This part closes the connector side of a wafer prealigner's body. Datum: middle of the base's underside, z up; sizes in mm.
- Base: top at z 10, edge at x 85. Deck: underside at z 110.
- Side supports: outer faces at y ±75.5, M3 threads at x 45, z 38 and 86.
- Two 9-pin D-subs: flanges at x 85, centres at y ±17, z 23.85. The larger shell is 17.7 x 9.1. Jack posts with 2.8 studs stand 12.5 to each side.
- Plugs are pushed in by hand; that push should go into the base.
- Vacuum fitting at y 38, z 91, with a hexagon 10 across flats.
- A trimmer, 3.5 wide, at y 38, z 74 is turned from outside.
- The host's bolts at x 75, y ±75 have 17 mm washers and must stay reachable.
- It goes on from +x, when the inside is complete, and comes off for service.
- 60 a year, without dies.

Sheet suits a cover with many openings, and laser and press brake need no dies of its own. It is 1.5 mm 5052-H32, which bends well, and it is anodised.

Four 45 degree bends give a flat face, two slants and two flanges on the supports. The slants pass the washers of the host's bolts with 0.6 mm to spare; a square box would cover the bolts. Above and below, 0.3 mm stays free, so the panel slides in between base and deck.

A lip 84 mm wide hangs from the face and bears on the base's edge over a height of 1.4 mm, below its chamfer. It reaches past the outermost jack posts, so the push on a plug goes into the base and doesn't bend the sheet.

The D-sub openings, 19 x 10.6 mm, leave about 0.6 mm round the larger shell. The fitting's hexagon is 11.5 mm over its corners and passes a 13 mm hole. An 8 mm hole gives access to the trimmer.

The part in FreeCAD (millimetres):

```python
"""Connector panel."""

import math
import FreeCAD as App
import Part
from FreeCAD import Vector

BASE_W = 170
BASE_T = 10
SUPPORT_PITCH = 139
SUPPORT_T = 12
SUPPORT_H = 100
SHEET_T, BEND_R = 1.5, 1.5
COVER_GAP = 0.3  # to base and deck
COVER_Y = (SUPPORT_PITCH + SUPPORT_T) / 2  # inner faces from here on
COVER_CORNER = 135  # x + y on the slanted faces, which leave the host's bolts free
COVER_END_X = 38
PANEL_X = BASE_W / 2
PANEL_LIP = (84, 2)  # laps the base's edge and takes the push of the plugs
COVER_SCREW_X, COVER_HOLE = 45, 3.6
COVER_SCREW_Z = (38, 86)
PORT_Z = 95
PORT_FACE_Y = 26
BOARD_T = 1.6
ELBOW_H = 12
LINE_Y = PORT_FACE_Y + ELBOW_H
VALVE_PORT_PITCH = 4
INLET_Z = PORT_Z - VALVE_PORT_PITCH
INLET_HOLE = 13
TRIMMER_Z, TRIMMER_HOLE = 74, 8  # the switch's set point is turned through the panel
STANDOFF_H = 6
CONTROLLER_Z = BASE_T + STANDOFF_H
CONTROLLER_TOP = CONTROLLER_Z + BOARD_T
DSUB_Y = 17
DSUB_POST_PITCH = 25  # 9-pin D-sub, IEC 60807-3, posts 4-40 UNC
DSUB_FLANGE = (30.8, 12.5)
DSUB_CUTOUT, DSUB_POST_HOLE, DSUB_FLANK = (19, 10.6, 3), 3.1, 10
DSUB_Z = CONTROLLER_TOP + DSUB_FLANGE[1] / 2


def prism(points, along):
    return Part.Face(Part.makePolygon(points + points[:1])).extrude(along)


def panel_hole(d, y, z):
    return Part.makeCylinder(d / 2, SHEET_T, Vector(PANEL_X, y, z), Vector(1, 0, 0))


def d_shape(width, height, radius):
    """The outline of a D-sub shell, wide side up, as deep as the sheet."""
    lean = math.tan(math.radians(DSUB_FLANK))
    top = width / 2 + radius * lean
    outline = [(top, height / 2), (-top, height / 2), (height * lean - top, -height / 2), (top - height * lean, -height / 2)]
    shell = prism([Vector(0, y, z) for y, z in outline], Vector(SHEET_T, 0, 0))
    return shell.makeFillet(radius, [e for e in shell.Edges if e.BoundBox.XLength > SHEET_T / 2])


def cover_sheet(face_x, height):
    """A cover's sheet: a flat face, two slants, and a flange on each side support."""
    solids = []
    for out in (SHEET_T, 0):
        x, y, corner = face_x + out, COVER_Y + out, COVER_CORNER + out * math.sqrt(2)
        half = [(x, corner - x), (corner - y, y), (COVER_END_X, y)]
        outline = [(u, -v) for u, v in reversed(half)] + half
        solid = prism([Vector(u, v, BASE_T + COVER_GAP) for u, v in outline], Vector(0, 0, height))
        bends = [e for e in solid.Edges if e.BoundBox.ZLength > height / 2 and e.CenterOfMass.x > COVER_END_X + 1]
        solids.append(solid.makeFillet(BEND_R + out, bends))
    return solids[0].cut(solids[1])


panel = cover_sheet(PANEL_X, SUPPORT_H - 2 * COVER_GAP)
lip_w, lip_h = PANEL_LIP
lip = Part.makeBox(SHEET_T, lip_w, lip_h, Vector(PANEL_X, -lip_w / 2, BASE_T + COVER_GAP - lip_h))
panel = panel.fuse(lip).removeSplitter()

# each screw hole tool passes through both flanges
flange_y = COVER_Y + SHEET_T
holes = [Part.makeCylinder(COVER_HOLE / 2, 2 * flange_y, Vector(COVER_SCREW_X, -flange_y, z), Vector(0, 1, 0)) for z in COVER_SCREW_Z]

cutout = d_shape(*DSUB_CUTOUT)
for y in (-DSUB_Y, DSUB_Y):
    holes.append(cutout.translated(Vector(PANEL_X, y, DSUB_Z)))
    for side in (-1, 1):
        holes.append(panel_hole(DSUB_POST_HOLE, y + side * DSUB_POST_PITCH / 2, DSUB_Z))
holes.append(panel_hole(INLET_HOLE, LINE_Y, INLET_Z))
holes.append(panel_hole(TRIMMER_HOLE, LINE_Y, TRIMMER_Z))

result = panel.cut(holes).removeSplitter()
Part.show(result)
```
